- Spreads heat evenly under the microplate in a reader's dark chamber, up to 50 °C. 600 a year.
- Datum: deck top, on the reading axis; x right, y back, z up, mm.
- Stands on four insulating spacers, 7 mm in diameter and 7 mm high, at x ±90, y ±77. M3 screws come up through them and reach z 10.
- A 30 W foil heater, 168 x 160 mm, is bonded underneath.
- Lower read head with its cap: x -26 to 30, y -16 to 14, rising through the plate.
- The head's fittings, 10.5 mm in diameter, run forward and back at x -7, to y 20 at the rear. Their leads enter the deck within x -14 to 2, y -68 to -52.
- An M4 air probe stands 14 mm above the plate.
- Limits: x -107 to 99, y -89 to 130. A slide passes at z 13 wherever y exceeds 15; elsewhere the lowest moving part is at z 27.

Heat from a thin foil has to spread past its edges and around a large hole, so the plate is aluminium: 5052 sheet, laser cut, tapped in a jig and anodised black against stray light.

It is 3 mm thick. That gives an M3 screw 3 / 0.5 = 6 turns, with its end flush on top, and leaves 3 mm under the passing slide. At 196 x 170 mm the plate reaches 14 mm past the foil at each side, which makes room for the spacers outside the foil.

Two overlapping windows let the optics through. One, 60 x 34 mm, clears the head and cap by 2 mm all round. The other is 18 mm wide and runs from y -70 to 25, for the fittings and leads. It stops 15 mm short of the front edge, so that edge stays whole.

The probe's thread is at x 90, y -20, well in front of the slide. The probe's tip at z 24 stays 3 mm below everything that moves there.

CAD program (CadQuery, mm):

```python
"""Heater plate; z 0 is its underside, 7 mm above the deck top."""

import cadquery as cq

HEATER = (196, 170)
HEATER_T = 3
HEATER_HOLES = (180, 154)
PROBE_AT = (90, -20)
FLOOR_WINDOWS = [(-28, 32, -18, 16), (-15, 3, -70, 25)]

plate = (
    cq.Workplane("XY")
    .box(*HEATER, HEATER_T, centered=(True, True, False))
    .edges("|Z")
    .fillet(5)
)

for x0, x1, y0, y1 in FLOOR_WINDOWS:
    window = (
        cq.Workplane("XY")
        .center((x0 + x1) / 2, (y0 + y1) / 2)
        .rect(x1 - x0, y1 - y0)
        .extrude(HEATER_T)
        .edges("|Z")
        .fillet(3)
    )
    plate = plate.cut(window)

plate = (
    plate.faces(">Z")
    .workplane(origin=(0, 0, HEATER_T))
    .rarray(*HEATER_HOLES, 2, 2)
    .hole(3)
    .faces(">Z")
    .workplane(origin=(0, 0, HEATER_T))
    .pushPoints([PROBE_AT])
    .hole(4)
)

result = plate
```
